- Holds the outer ring of a ball screw's thrust bearing in its cover, and carries a rubber end buffer out to where the carriage must stop.
- Datum: the cover's inner face, on the screw's axis.
- Bearing ring: 47 mm outside, 40 inside, its face 2 below the datum; it may be 0.25 narrow. A seal fills its inside.
- Cover: four M5 threads, 12 deep, at 23.3 to the side and 16.3 above or below the axis.
- Buffer: ring of 48 outside, 37 inside, 14 long; its foot must sit 53 from the datum.
- The 25 mm screw turns inside at 3,600 rpm.
- A steel strip passes 27.5 above the axis.
- Load: 3,400 N along the axis, from the bearing or from the buffer.
- One per axis, 1,000 a year.

Nearly everything here is round and on one axis, so it is turned from 6061-T6 bar; the flats and holes are milled afterwards.

The spigot is 2.5 mm long where the ring lies 2 mm down. That leaves 0.5 mm under the flange, so the screws always clamp the ring and never just the cover, even with a narrow bearing. Inside, the spigot is relieved to 41 mm and touches only the ring, not the seal.

The 66 mm flange would cut through the strip above, so it has flats 48 mm apart, which leave 3.5 mm. A 47 mm hub reaches out to the buffer and clears the M5 heads. Its 33 mm bore stays 4 mm off the screw. Under 3,400 N the hub sees 3,400 / 879 = 4 MPa. The buffer stretches over a 38 mm nose, 5 mm long, and needs no glue.

CAD program (FreeCAD, mm):

```python
"""Bearing retainer. Its spigot clamps the fixed bearing's outer ring, and its nose carries a buffer.

Z = 0 is the flange's underside, 0.5 above the cover's inner face; Z points away from the cover.
"""

import math
import FreeCAD as App
import Part
from FreeCAD import Vector

CLEARANCE = {4: 4.5, 5: 5.5, 6: 6.6, 8: 9}
LEAD_IN = 0.5
DRIVE_COVER_T = 34
RECESS_DEPTH = 4
LIP_T = 3
FIXED_D = 47
FIXED_W = 25
SEAL_D = 40
FIXED_Y = RECESS_DEPTH + LIP_T
RETAINER_D, RETAINER_FLATS, RETAINER_T, RETAINER_BORE = 66, 48, 6, 33
RETAINER_HUB_D, RETAINER_HUB_H, RETAINER_NOSE_H = 47, 52.5, 5
RETAINER_GAP = 0.5  # left under the flange, so that the screws (2.5 N m) clamp even a bearing that is 0.25 narrow
RETAINER_Y = DRIVE_COVER_T + RETAINER_GAP
RETAINER_SPIGOT = RETAINER_Y - FIXED_Y - FIXED_W
RETAINER_PCD = 57
RETAINER_HOLES = [(RETAINER_PCD / 2 * math.cos(a), RETAINER_PCD / 2 * math.sin(a)) for a in map(math.radians, (35, 145, 215, 325))]
BUFFER_BORE = 37
BUFFER_GRIP = 1
RETAINER_SPIGOT_D, RETAINER_NOSE_D, RETAINER_RELIEF_D = FIXED_D - 0.1, BUFFER_BORE + BUFFER_GRIP, SEAL_D + 1
RETAINER_TOP = RETAINER_HUB_H + RETAINER_NOSE_H


def turned(outline):
    """Revolves an outline of (diameter, z) about Z."""
    points = [Vector(0, d / 2, z) for d, z in outline]
    half = Part.Face(Part.makePolygon(points + points[:1]))
    return half.revolve(Vector(0, 0, 0), Vector(0, 0, 1), 360)


retainer = turned([(RETAINER_RELIEF_D, -RETAINER_SPIGOT), (RETAINER_SPIGOT_D - 2 * LEAD_IN, -RETAINER_SPIGOT), (RETAINER_SPIGOT_D, LEAD_IN - RETAINER_SPIGOT),
                   (RETAINER_SPIGOT_D, 0), (RETAINER_D, 0), (RETAINER_D, RETAINER_T), (RETAINER_HUB_D, RETAINER_T), (RETAINER_HUB_D, RETAINER_HUB_H),
                   (RETAINER_NOSE_D, RETAINER_HUB_H), (RETAINER_NOSE_D, RETAINER_TOP - LEAD_IN), (RETAINER_NOSE_D - 2 * LEAD_IN, RETAINER_TOP),
                   (RETAINER_BORE, RETAINER_TOP), (RETAINER_BORE, 0), (RETAINER_RELIEF_D, 0)])
retainer = retainer.common(Part.makeBox(2 * RETAINER_D, RETAINER_FLATS, 4 * RETAINER_TOP,
                                        Vector(-RETAINER_D, -RETAINER_FLATS / 2, -2 * RETAINER_TOP)))
for x, y in RETAINER_HOLES:
    retainer = retainer.cut(Part.makeCylinder(CLEARANCE[5] / 2, RETAINER_T, Vector(x, y, 0)))

result = retainer
Part.show(result)
```
